This shaft carries the rotor of a drone's direct-drive propeller motor. Heights run from the top face of the motor's bell, upward positive.

- Bell: aluminium, with a 12 mm bore from 0 to −8 mm, joined for good. It pulls upward with up to 125 N.
- Two 10 × 22 × 6 mm ball bearings, at −14.5 to −8.5 and −33.5 to −27.5, with a spacer between their inner rings.
- Under the lower bearing: a 1.5 mm washer, then a standard 10 mm circlip that keeps the rotor in.
- Propeller hub: 4 mm thick, lies on the bell and must be centred by its 14 mm bore. It is screwed to the bell, so the shaft carries no torque.
- 4,150 rpm in damp air with fertiliser mist.
- Quantity 8,000 a year.

With no torque to carry, the shaft has to centre three things on one axis and hold 125 N of pull. A head on top does two jobs: the bell pushes up against its underside, so thrust does not rely on the press fit, and its 13.94 mm rim centres the hub. It is 3 mm high and stays below the hub's upper face.

Under it come a 12.03 mm press seat for the bell, a shoulder at −8.5 mm for the upper bearing, and a 10.005 mm journal for both bearings. The circlip's groove is 9.6 mm across, with its upper edge at −35 mm, just under the washer.

Damp air and bearing fits call for a hard stainless steel. 420 is turned in one chucking with stock left on, hardened to 48 HRC, then ground. Reliefs 0.15 mm deep at both shoulders let the wheel run out, so the bearing and the bell seat squarely.

The model, in CadQuery:

```python
"""Motor shaft. The bell's top face, from which the brief's heights run, lies at z = 40 here."""

import cadquery as cq

BEARING = (10, 22, 6)  # 6900
BEARING_Z = (6.5, 25.5)
BELL_Z = (9, 40)
SHAFT_HEAD, SHAFT_END, WASHER_T = (14, 3), 2.5, 1.5

BEARING_TOP = BEARING_Z[1] + BEARING[2]
SHAFT_SEAT = 12
SHAFT_JOURNAL, SHAFT_PRESS, SHAFT_PILOT = BEARING[0] + 0.005, SHAFT_SEAT + 0.03, SHAFT_HEAD[0] - 0.06  # k5; pressed into the bell, 140 MPa in its boss; centres the hub
SHAFT_RELIEF = (0.15, 1.1)  # depth and width, for the wheel at each shoulder
SHAFT_GROOVE = (9.6, 1.1)  # DIN 471
CLIP_Z = BEARING_Z[0] - WASHER_T

r, top, groove, (depth, width) = SHAFT_JOURNAL / 2, BELL_Z[1] + SHAFT_HEAD[1], SHAFT_GROOVE[0] / 2, SHAFT_RELIEF
shaft = (
    cq.Workplane("XZ")
    .polyline([
        (0, SHAFT_END),
        (r - 0.4, SHAFT_END),
        (r, SHAFT_END + 0.4),
        (r, CLIP_Z - SHAFT_GROOVE[1]),
        (groove, CLIP_Z - SHAFT_GROOVE[1]),
        (groove, CLIP_Z),
        (r, CLIP_Z),
        (r, BEARING_TOP - width),
        (BEARING[0] / 2 - depth, BEARING_TOP - width),
        (BEARING[0] / 2 - depth, BEARING_TOP),
        (SHAFT_PRESS / 2 - 0.2, BEARING_TOP),
        (SHAFT_PRESS / 2, BEARING_TOP + 0.5),
        (SHAFT_PRESS / 2, BELL_Z[1] - width),
        (SHAFT_SEAT / 2 - depth, BELL_Z[1] - width),
        (SHAFT_SEAT / 2 - depth, BELL_Z[1]),
        (SHAFT_PILOT / 2, BELL_Z[1]),
        (SHAFT_PILOT / 2, top - 0.5),
        (SHAFT_PILOT / 2 - 0.5, top),
        (0, top),
    ])
    .close()
    .revolve(360, (0, 0, 0), (0, 1, 0))
)

result = shaft
```
